Design the mount for a track gearmotor on a radio-controlled mower. The datum is the motor axis, with x forward.

- The gearbox has a 66 mm pilot, 24 mm long, and four M10 threads on a 92 mm circle at 45°. The bolts are M10 × 20.
- The steel frame offers a 30 mm post from x = -105 to -75, and a 25 mm tube end just above it, both flush with the gearbox flange.
- The sprocket runs 55 mm outboard of the flange, and its hub begins at 26 mm.
- The mount also closes the end of the motor's guard. That reaches from x = -105 to 66 and 65 mm above and below the axis, with its front corners cut by 24 mm.

The track pulls backward with up to 2.05 kN, its preload included, and the motor twists with 110 N m. Make 300 a year for wet, dirty work.

This is a flat part with one precise bore, so I laser-cut it from 8 mm S235 and weld it to the post and the tube end. The outline follows the guard, 171 × 130 mm, with 5 mm corner radii to match its bends. It thus closes the guard without another piece.

The bore is 66.3 mm, so the pilot centres the motor and the four 11 mm holes only clamp it.

The sprocket's pull acts 51 mm from the plate's middle: 2,050 × 51 = 105 N m. The weakest section runs through the rear bolt holes, where about 95 mm of height remains. With 95 × 8² / 6 = 1,013 mm³ the stress is 103 MPa.

The thickness also leaves 12 mm of each M10 × 20 bolt in the gearbox. The pilot stands out 16 mm beyond the plate and still clears the hub by 2 mm.

CAD program (build123d, mm):

```python
"""Motor plate."""

import math
from build123d import *

CLEAR = {3: 3.4, 4: 4.5, 5: 5.5, 6: 6.6, 8: 9, 10: 11, 12: 13}  # clearance holes
PLATE = 8  # thickness
SPROCKET = (800, 220)
TUBE = 30
SLIDE = 25
RAIL_Z = 243
RAIL_X = (-20, 725)
RAIL_TOP = RAIL_Z + TUBE / 2
NOSE_X = RAIL_X[1] - TUBE / 2
NOSE_TOP = RAIL_TOP + SLIDE
NOSE_D = 66
MOTOR_PCD = 92
GUARD_T = 2
GUARD_R = 3
GUARD_REAR, GUARD_FRONT = NOSE_X - TUBE / 2 - SPROCKET[0], 66  # from the motor's axis
GUARD_HALF, GUARD_CHAMFER = NOSE_TOP - SPROCKET[1] + GUARD_T, 24


def guard_outline(inset=0):
    """The open line round a gearmotor, from the top rear to the bottom rear."""
    front, half, lean = GUARD_FRONT - inset, GUARD_HALF - inset, GUARD_CHAMFER - inset * (2 - math.sqrt(2))
    return [(GUARD_REAR, half), (front - lean, half), (front, half - lean), (front, lean - half), (front - lean, -half), (GUARD_REAR, -half)]


with BuildPart() as plate:
    with BuildSketch() as outline:
        Polygon(*guard_outline()[::-1], align=None)
        fillet(outline.vertices(), GUARD_R + GUARD_T)
    extrude(amount=PLATE)
    Hole(NOSE_D / 2 + 0.15)  # the gearbox's pilot
    with PolarLocations(MOTOR_PCD / 2, 4, 45):
        Hole(CLEAR[10] / 2)

result = plate.part
```
